A spacecraft's solar panel is a shallow tray, 2,100 x 1,005 mm outside, filled with honeycomb, and it needs a rear skin that closes it and makes it a stiff sandwich 75 mm thick. Measured from the panel's middle, hinge leaves 120 mm wide sit at 640 mm to either side on both long edges, and their seats lie 30 mm inside the edge; four bushes of 40 mm diameter pass through at x = 357.5 and -105 mm, y = ±260 mm. The panel weighs about 13 kg and sees 2 g square to its face at launch and 25 N m of bending as the wing locks open in vacuum; every gram counts, and six are needed a year.

The skin has little to carry. Bending of 25 N m across 75 mm is a pull of 333 N, and over 2,100 x 0.3 mm of metal that is 0.5 MPa. Launch asks more: 945 mm of the panel stand out past the bushes at x = -105 mm, and their 5.9 kg at 2 g, on a lever of 472 mm, bend it by 54 N m. That is a pull of 720 N, and over the 923 x 0.3 mm of metal left beside the two holes it is 2.6 MPa, where the metal yields at over 150. So mass settles the thickness: at 0.3 mm the skin weighs about 1.7 kg, and each further tenth would add nearly 0.6 kg.

It is a flat blank of 5052 aluminium, laser-cut and painted where it isn't bonded. The outline matches the tray, so the two edges close flush. Four notches, 122 mm wide and 30 mm deep, leave 1 mm beside each hinge leaf. Four holes of 41 mm clear the bushes by half a millimetre all round, which allows for the bonding fixture's error; the adhesive fills the gap.

The part in OpenSCAD (millimetres):

```openscad
// Panel back.

$fn = 96;

PANEL_W = 2100;
PANEL_L = 1005;
PANEL_GAP = 10;
PANEL_SKIN = 0.3;
FIELD_PITCH = 715;
HINGE_X = 640;
LEAF_W = 120;
LEAF_BACK = 35;
// from a panel's middle: between two cell fields, and in the middle one
HOLD_X = [FIELD_PITCH / 2, -105];
HOLD_Y = 260;
BUSH_D = 40;

// tip is the side of the wing that a tip panel ends, and 0 for the others, which serve both wings.
tip = 0;

// A rectangle with notches [side, middle, width, depth] in the edges that run along X.
module notched(width, length, notches) {
    difference() {
        square([width, length], center = true);
        for (n = notches)
            translate([n[1], n[0] * length / 2])
                square([n[2], 2 * n[3]], center = true);
    }
}

function hinge_notches(tip) = [
    for (side = tip == 0 ? [-1, 1] : [-1], x = [-HINGE_X, HINGE_X])
        [side, x, LEAF_W + 2, LEAF_BACK - PANEL_GAP / 2]
];

function bush_places(tip) = [
    for (x = HOLD_X, k = [-1, 1])
        [(tip == 0 ? 1 : tip) * x, k * HOLD_Y]
];

linear_extrude(PANEL_SKIN)
    difference() {
        notched(PANEL_W, PANEL_L, hinge_notches(tip));
        for (p = bush_places(tip))
            translate(p)
                circle(d = BUSH_D + 1);
    }
```
